- Bearing of one gripper finger on a small drone.
- Pin: fixed, steel, 3 mm, running right through.
- Finger lever: printed nylon, 7 mm thick at a solid hub of 22 mm, which can be bored to suit. The bearing turns with the lever.
- On each side a fixed plastic boss faces the hub; the two faces are 7.6 mm apart.
- Motion: 35° back and forth, half a second a stroke.
- Load: about 20 N across the pin in normal use, 160 N if the drive stalls without its torque limit.
- Dust, no regular oiling.
- Play at the pin shows up at the fingertip 60 mm away, so keep it small.
- 50 a year.

Nylon printed straight onto the pin would be rough and uncertain in size. A phosphor bronze bush runs on steel with little oil, and its bore can be held closely.

It is as long as the lever is thick, 7 mm, so the bosses on both sides keep it from working out. The pressure at stall is 160 N / (3 × 7 mm²) = 7.6 MPa, light for bronze.

The bore is 3.05 mm, which leaves 0.05 mm on the pin. The outside is 5.08 mm, for a press of 0.08 mm in a hole reamed to 5 mm; the wall is then 1 mm. A 0.3 mm chamfer at one end starts it into the hole.

It is turned, drilled and reamed from bar in one chucking, which keeps bore and outside concentric.

CAD program (build123d, mm):

```python
"""Pivot bush."""

from build123d import *

LEVER_T = 7
BUSH_D, BUSH_BORE, BUSH_PRESS = 5, 3.05, 0.08  # shut in between two bosses


def outline(points, plane=Plane.XZ):
    with BuildSketch(plane) as sketch:
        with BuildLine():
            Polyline(*points, close=True)
        make_face()
    return sketch.sketch


def turned(profile):
    with BuildPart() as piece:
        revolve(outline(profile), Axis.Z)
    return piece.part


r, bore = (BUSH_D + BUSH_PRESS) / 2, BUSH_BORE / 2

result = turned([(bore, 0), (r, 0), (r, LEVER_T - 0.3), (r - 0.3, LEVER_T), (bore, LEVER_T)])
```
